To find an axis's zero on a robot, a fitter screws a dial gauge onto this part and pushes a sprung 4 mm feeler into a notch on the next link. Each of the six axes has one, which makes 2,400 a year. It screws into an M10 thread in a flat face, the datum: a 22 mm spotface on four axes, a milled step on the fourth axis, and a bar 20 mm wide on the sixth. The gauge and a dust cap both use M14 x 1.5. The feeler moves 5.6 mm, and its return spring, 6 mm across, stands from 6 to 24 mm above the datum under a 7 mm clip. A second clip stops the feeler from below, 9 mm under the datum. It lives among foam dust and damp, and may stay untouched for months.

At 2,400 a year with everything round one axis, this is bar-lathe work. I take stainless 303, which turns freely and will not rust the feeler tight.

An 18 mm collar sits on that face, with an M10 stub below and an M14 x 1.5 neck above. Undercuts beside both threads let the casting, cap and gauge seat squarely.

The feeler is guided by a 4.1 mm bore 15 mm long, from the stub's end up to the spring's floor. Over that a 6.5 mm bore holds the spring. It widens to 8 mm from 17 mm up, because the 7 mm clip comes down to 18.4 mm when the feeler is pressed home. The stub ends 9 mm below the datum, where the lower clip stops against it.

Two flats, 16 mm apart, are milled on the collar for a spanner. They begin 2 mm up, so the seat stays a full ring.

The part in FreeCAD (millimetres):

```python
"""Zeroing cartridge. The dial gauge screws onto it in place of the cap."""

import FreeCAD as App
import Part
from FreeCAD import Vector

GAUGE_ENDS, GAUGE_COLLAR, SPRING_Z = (-9, 30), 10, (6, 24)
EDGE = 0.6
bottom, top = GAUGE_ENDS

# The (radius, height) corners, bottom to top, with every outer corner chamfered that has room for it
GAUGE = [
    (0, bottom),
    (10 / 2 - EDGE, bottom),
    (10 / 2, bottom + EDGE),
    (10 / 2, -2.5),
    (7.7 / 2, -2.5),
    (7.7 / 2, 0),
    (18 / 2 - EDGE, 0),
    (18 / 2, EDGE),
    (18 / 2, GAUGE_COLLAR - EDGE),
    (18 / 2 - EDGE, GAUGE_COLLAR),
    (11.7 / 2, GAUGE_COLLAR),
    (11.7 / 2, GAUGE_COLLAR + 3),
    (14 / 2, GAUGE_COLLAR + 3),
    (14 / 2, top - EDGE),
    (14 / 2 - EDGE, top),
    (0, top),
]
profile = Part.makePolygon([Vector(r, 0, z) for r, z in GAUGE + GAUGE[:1]])
piece = Part.Face(profile).revolve(Vector(0, 0, 0), Vector(0, 0, 1), 360)

# feeler's guide, right through, and the spring room above it
GAUGE_BORES = [
    Part.makeCylinder(d / 2, top - z, Vector(0, 0, z))
    for d, z in ((4.1, bottom), (6.5, SPRING_Z[0]), (8, SPRING_Z[1] - 7))
]

# spanner flats
GAUGE_FLATS = [
    Part.makeBox(46, 24, GAUGE_COLLAR - 1, Vector(-46 / 2, side * 20 - 24 / 2, 2))
    for side in (-1, 1)
]

result = piece.cut(GAUGE_BORES + GAUGE_FLATS)
Part.show(result)
```
